An underwater motor's oil is kept just above sea pressure by a sprung piston behind a rolling diaphragm. Heights are in mm above the cone's base.
- The piston fills the diaphragm's inside, 54 across, and rolls it without cutting it.
- Its crown moves from -8.5 (empty) to 10 (full).
- Full stop: a ledge at 28, between 46 and 62 across.
- Empty stop: a floor at 27.5, round a 12 mm guide bore that starts at 16. A 15 mm washer, held on the piston by an M5 screw, lands on it.
- The boss round the guide is 27 across.
- Spring: 44 outside, 72 free, 2.6 N/mm, far end at 42. It must push 110 N when full.
- Seawater fills the spring side.
- The fill must show from outside through the guide.
- 300 a year.

It slides in seawater with no grease, so I choose acetal, which neither corrodes nor seizes. At 300 a year it is turned from bar.

The stops set its lengths. With the crown at 10, an 18 mm skirt lands on the ledge at 28. With the crown at -8.5, a 36 mm stem ends level with the floor at 27.5, where the washer catches. The stem's end rides up and down beyond the guide, so it also shows the fill.

For 110 N the spring must be squeezed by about 43 mm, to 29 mm. Its seat is then at 13, which leaves a crown 3 mm thick. The skirt is also 3 mm, and its 48 mm inside clears the spring.

The stem is 11.8 mm in the 12 mm bore, as acetal swells a little in water. The crown's edge has a 3 mm radius for the rubber.

CAD program (CadQuery, mm):

```python
"""Piston. z = 0 on the crown. A screw and washer on its stem keep it and the spring in the cone."""

import math
import cadquery as cq

GUIDE_HOLE = 12
PISTON_D = 54
PISTON_L = 18
PISTON_WALL = 3
STEM_L = 36
LOOSE = 0.2
EDGE = 0.5
PITCH = {3: 0.5, 4: 0.7, 5: 0.8, 6: 1, 8: 1}  # M8 is the fine one
TAPPED = {3: (7, 8), 4: (9.5, 11), 5: (10, 11.5), 6: (9, 10.5), 8: (8.5, 13)}  # depth of thread and of tap drill


def tapped_hole(d):
    """A blind metric hole down from z = 0: its thread, and the tap drill's 140 degree point."""
    (thread, drill), core = TAPPED[d], (d - PITCH[d]) / 2
    return (
        cq.Workplane("XZ")
        .polyline([(0, 0), (0, -drill - core * math.tan(math.radians(20))), (core, -drill), (core, -thread), (d / 2, -thread), (d / 2, 0)])
        .close()
        .revolve(360, (0, 0, 0), (0, 1, 0))
    )


stem = GUIDE_HOLE - LOOSE
piston = (
    cq.Workplane("XY")
    .circle(PISTON_D / 2)
    .extrude(PISTON_L)
    .faces("<Z")
    .edges()
    .fillet(PISTON_WALL)
    .faces(">Z")
    .workplane()
    .hole(PISTON_D - 2 * PISTON_WALL, PISTON_L - PISTON_WALL)
    .union(cq.Workplane("XY").circle(stem / 2).extrude(STEM_L).faces(">Z").edges().chamfer(EDGE))
    .cut(tapped_hole(5).translate((0, 0, STEM_L)))
)

result = piston
```
